Two small drives tilt a running robot's trunk, each through a push rod. Please design the arm between drive and rod.

Take the drive's output face as datum, with its axis as centre.
- Output: a 16 mm pilot bore, 2.5 mm deep; six M3 threads on a 23 mm circle, which begin 4.75 mm below the face, under clearance holes, and end 10.7 mm below it; and a 2 mm dowel on the same circle, opposite the rod.
- Rod: its upper end holds a spherical bearing whose ball has an 8 mm bore and is 8 mm wide. The ball's centre must lie 26 mm from the axis and 8.5 mm in front of the output face, in the plane of the rod's lower joint.
- The rod's eye is 20 mm across and 6 mm thick, centred on the ball, and must swing freely.

The drive peaks at 30 N m in either direction, so the rod pushes or pulls with 1.15 kN in mid-travel and about 1.7 kN with the trunk fully forward, reversing at every stride. The ball must come off for service. Yearly need: 80.

A force of 1.7 kN acts on a pin that can be no thicker than the ball's 8 mm bore. I make pin and arm in one piece of quenched and tempered 42CrMo4, so there is no pressed joint to work loose under reversing load.

The ball's centre is 8.5 mm out and half the ball is 4 mm, which leaves 4.5 mm for the plate. The rod's eye then clears it by 1 mm. At the pin's root the bending moment is 1,700 x 4 = 6.8 N m, or about 135 MPa, which this steel bears easily as a steady load. But the load reverses, and a sharp corner at the root can treble the stress to some 400 MPa, close to the 450 MPa or so that the steel endures in reversal. So the root has a radius of 0.25 mm, which fits under the chamfer of the ball's bore and brings the peak down to about 340 MPa.

The hub is 32 mm across, round the six screws. They are countersunk and end 1 mm below the surface. A 15.96 mm spigot centres the crank, and the dowel sets its angle.

The pin stops 0.2 mm short of the ball's outer face, so a washer under an M4 screw clamps the ball and not the pin. Pin and countersinks are milled from one side, the spigot from the other.

The part in build123d (millimetres):

```python
"""Waist crank."""

import math
from types import SimpleNamespace
from build123d import *

X, Y, Z = Vector(1, 0, 0), Vector(0, 1, 0), Vector(0, 0, 1)
CUT = Mode.SUBTRACT
FACE = -0.5  # the front face of the case
ROTOR_BEARING_W = 4
POST = 2.7
LIP, WAVE = 0.7, 0.5  # the lip behind each rotor bearing; the wave washer that preloads them, as fitted
PLAY = 0.04
PRESS = 0.02
CLEARANCE = {2: 2.2, 2.5: 2.9, 3: 3.4, 4: 4.5, 5: 5.5, 6: 6.6}


def stage(module, sun, ring, planets, face):
    """A planetary stage from its numbers of teeth; sun and ring become pitch diameters."""
    return SimpleNamespace(sun=module * sun, ring=module * ring, planets=planets, face=face, ratio=1 + ring / sun)


def drive_size(**sizes):
    """A drive's sizes, with the levels that follow from them."""
    d = SimpleNamespace(**{"tail": sizes["d"], "top": -3.5, "race": sum(sizes["roller"][:2]) / 2} | sizes)
    d.ratio = round(d.fast.ratio * d.slow.ratio, 1)
    d.nested = d.fast.ring < d.gap  # the input stage lies inside the rotor
    d.bolted = d.roller[1] == d.d  # the crossed roller's outer ring has screw holes of its own, and needs no cap
    d.body = d.stator if d.bolted else d.roller[1]  # the pilots of the ring gear
    d.bearing_foot = d.top - d.roller[2]
    d.slow_top = d.bearing_foot - 1.2
    d.fast_top = d.slow_top - d.slow.face - 1.5
    d.gear_floor = d.fast_top - d.fast.face - 0.4
    d.shoulder = d.fast_top - 0.5 if d.nested else d.gear_floor - 1.4
    d.iron_top = d.shoulder - d.turns - 0.4
    d.iron_foot = d.iron_top - d.stack
    d.wall_back = d.iron_foot - d.turns - 2
    d.board = d.wall_back - POST
    d.front, d.rear = d.gear_floor - LIP - WAVE, d.wall_back + LIP + ROTOR_BEARING_W  # tops of the rotor's bearings
    d.web = (d.rear + 0.5, d.front - ROTOR_BEARING_W - 0.6)
    d.rim = (d.shoulder + 1.4, d.bearing_foot) if d.bolted else (d.bearing_foot - 3, d.bearing_foot - 1)  # the ring gear's flange
    d.pin = sum(d.web) / 2
    d.shaft = min(d.fast.sun, d.rotor_bearing[0] - 1.8)
    d.flange = d.race - 2
    d.board_hole = d.magnet[1] + 1
    return d


THIN_SHAFT = dict(rotor_bearing=(12, 18), magnet=(7, 11), code_disc=21, wiper=(8, 14), turns=1.5)
COMPACT = drive_size(name="Compact", d=67, tail=58, length=51, mount=(62, 6, 3), output=(22, 6, 4), pilot=13, dowel=(3, 14), roller=(30, 55, 10), joint=-6, stator=54, gap=40, stack=14, chamber=54,
                     fast=stage(0.3, 24, 96, 3, 4), slow=stage(0.6, 21, 83, 4, 5), ties=(60.5, 12, 2.5), tie=(20, FACE), key=(3, 10), tube=(4, 0), **THIN_SHAFT,
                     board_d=53.5, posts=[(-16, 15), (16, -15)], phases=(23.3, 17, 1), sockets=[23, -23], ways=8, pigtail=None, window=23, pad=(9, 15, 19), limb="Ankle")
SMALL = drive_size(name="Small", d=54, length=50, mount=(49, 4, 3), output=(23, 6, 3), pilot=16, dowel=(2, 10), roller=(28, 54, 7.5), race=37, top=-2, joint=-4.75, stator=46, gap=32, stack=13, chamber=44,
                   fast=stage(0.3, 29, 145, 3, 3), slow=stage(0.5, 20, 88, 4, 5), ties=(50, 8, 2), tie=(20, -4.5), key=(2, 18), tube=(6, 5), **THIN_SHAFT,
                   board_d=43.5, posts=[(-14, 11), (14, -11)], phases=(17.8, 21, 1), sockets=[18.5], ways=4, pigtail=(-18, -10), window=16, pad=(8.5, 11, 15), limb="Arm")
MINI = SimpleNamespace(name="Miniature", d=38, length=40, mount=(32, 4, 3), output=(17, 4, 3), pilot=10, flange=24)
PITCH = {2: 0.4, 2.5: 0.45, 3: 0.5, 4: 0.7, 5: 0.8, 6: 1}
SPIGOT, HEAD_SEAT = 2, {"Large": 4.5, "Medium": 4.5, "Compact": 4.5, "Small": 3.5, "Miniature": 3}  # length of a link's pilot; screw heads above the output face
CRANKS = {"Ankle": (COMPACT, 25, 9), "Waist": (SMALL, 26, 4.5)}  # drive, throw, height of the ball's seat
CRANK_BALL = (8, 13, 8)


def rod(d, a, b):
    """A round bar from a to b."""
    a, b = Vector(a), Vector(b)
    return Solid.make_cylinder(d / 2, (b - a).length, Plane(a, z_dir=b - a))


def turned(points, at=Location(), mode=Mode.ADD):
    """Revolves a section of (radius, z) about Z; a third number chamfers that corner."""
    corners = []
    for last, corner, following in zip(points[-1:] + points[:-1], points, points[1:] + points[:1]):
        here = Vector(corner[0], 0, corner[1])
        corners += [here + (Vector(p[0], 0, p[1]) - here).normalized() * corner[2] for p in (last, following)] if len(corner) > 2 else [here]
    revolve(Face(Wire.make_polygon(corners)).moved(at), Axis.Z.located(at), mode=mode)


def outline(*points):
    """A flat face through the corners; a third number rounds that corner."""
    face = Face(Wire.make_polygon([(p[0], p[1]) for p in points]))
    for p in points:
        if len(p) > 2:
            face = face.fillet_2d(p[2], [face.vertices().sort_by_distance((p[0], p[1], 0))[0]])
    return face


def oblong(a0, a1, b0, b1, radius):
    return outline((a0, b0, radius), (a1, b0, radius), (a1, b1, radius), (a0, b1, radius))


def prism(face, axis, start, end, mode=Mode.ADD):
    """Extrudes a face drawn in (y, z) along X, in (x, z) along Y or in (x, y) along Z."""
    plane = Plane.YZ if axis == X else Plane.XZ if axis == Y else Plane.XY
    return extrude(face.moved(Pos(axis * start) * Location(plane)), end - start, dir=axis, mode=mode)


def bolt_circle(pattern, z=0.0, turn=0.5):
    """Places on a bolt circle; the X axis lies between two of them."""
    return [Rot(0, 0, 360 * (k + turn) / pattern[1]) * Pos(pattern[0] / 2, 0, z) for k in range(pattern[1])]


FLIP = Rot(180, 0, 0)


def drilled(places, d, depth):
    """Holes that run down Z from each place."""
    add([rod(d, (0, 0, 0), (0, 0, -depth)).moved(p) for p in places], mode=CUT)


def tapped(places, m, depth):
    """Blind threads, with the tap drill's hole running on under them."""
    drilled(places, m, depth)
    drilled(places, m - PITCH[m], depth + 2 * PITCH[m])


def sunk(places, m, depth, access=0.01):
    """Countersunk clearance holes for ISO 10642 heads, with a way for the head above them."""
    head, hole = 1.12 * m, CLEARANCE[m] / 2
    section = Face(Wire.make_polygon([(0, 0, access), (head, 0, access), (head, 0, 0), (hole, 0, hole - head), (hole, 0, -depth), (0, 0, -depth)]))
    add([Solid.revolve(section, 360, Axis.Z).moved(p) for p in places], mode=CUT)


def output_seat(d, at, thick, access=0.0, groove=None, countersunk=True, hole=None):
    """Where a link sits on a drive's output: pilot, cable hole, screws and dowel. groove: floor and length of a cable way along X."""
    turned([(0, 0), (d.pilot / 2 - PLAY / 2, 0), (d.pilot / 2 - PLAY / 2, -SPIGOT), (0, -SPIGOT)], at)
    seat = HEAD_SEAT[d.name]
    if countersunk:
        sunk([at * p for p in bolt_circle(d.output, seat)], d.output[2], seat, thick - seat + access + 0.01)
    else:
        drilled([at * p for p in bolt_circle(d.output, thick)], CLEARANCE[d.output[2]], thick)
    if d is not MINI:
        drilled([at * Pos(0, 0, thick + access)], hole or d.pilot - 6, thick + access + SPIGOT)
        drilled([at * Pos(-d.output[0] / 2, 0) * FLIP], d.dowel[0] + 0.05, min(thick + access, 6) if thick < 7 else 3.5)
    if groove:
        half = 2.7 if d is SMALL else 3.3
        extrude(oblong(0, groove[1] + half, -half, half, half - 0.1).moved(at * Pos(0, 0, groove[0])), thick + 1, dir=Plane(at).z_dir, mode=CUT)


def lug(radius, *points, centre=(0, 0)):
    """The face that wraps a circle and some points."""
    c, corners = Vector(centre), [Vector(p) for p in points]
    touch = [c + (p - c).normalized().rotate(Axis.Z, way * math.degrees(math.acos(radius / (p - c).length))) * radius for p, way in ((corners[-1], 1), (corners[0], -1))]
    crown = c + (touch[1] - touch[0]).normalized().rotate(Axis.Z, -90) * radius
    return Face(Wire([*Wire.make_polygon([touch[1], *corners, touch[0]], close=False).edges(), Edge.make_three_point_arc(touch[0], crown, touch[1])]))


def crank_pin(throw, seat):
    """In one piece with its crank; a screw and washer only keep the ball on it."""
    tip = seat + CRANK_BALL[2] - 0.2
    add(rod(CRANK_BALL[0] - PRESS, (throw, 0, seat), (throw, 0, tip)))
    tapped([Pos(throw, 0, tip)], 4, 5.5)


d, throw, seat = CRANKS["Waist"]
with BuildPart() as part:
    prism(lug(16, (throw + 6.5, -6), (throw + 6.5, 6)), Z, 0, seat)
    fillet(part.edges().filter_by(Axis.Z).group_by(Axis.X)[-1], 6)
    output_seat(d, Location(), seat)
    crank_pin(throw, seat)
    # The radius at the pin's root fits under the chamfer of the ball's bore
    fillet(part.edges().filter_by(GeomType.CIRCLE).sort_by_distance((throw + CRANK_BALL[0] / 2, 0, seat))[0], 0.25)

result = part.part
```
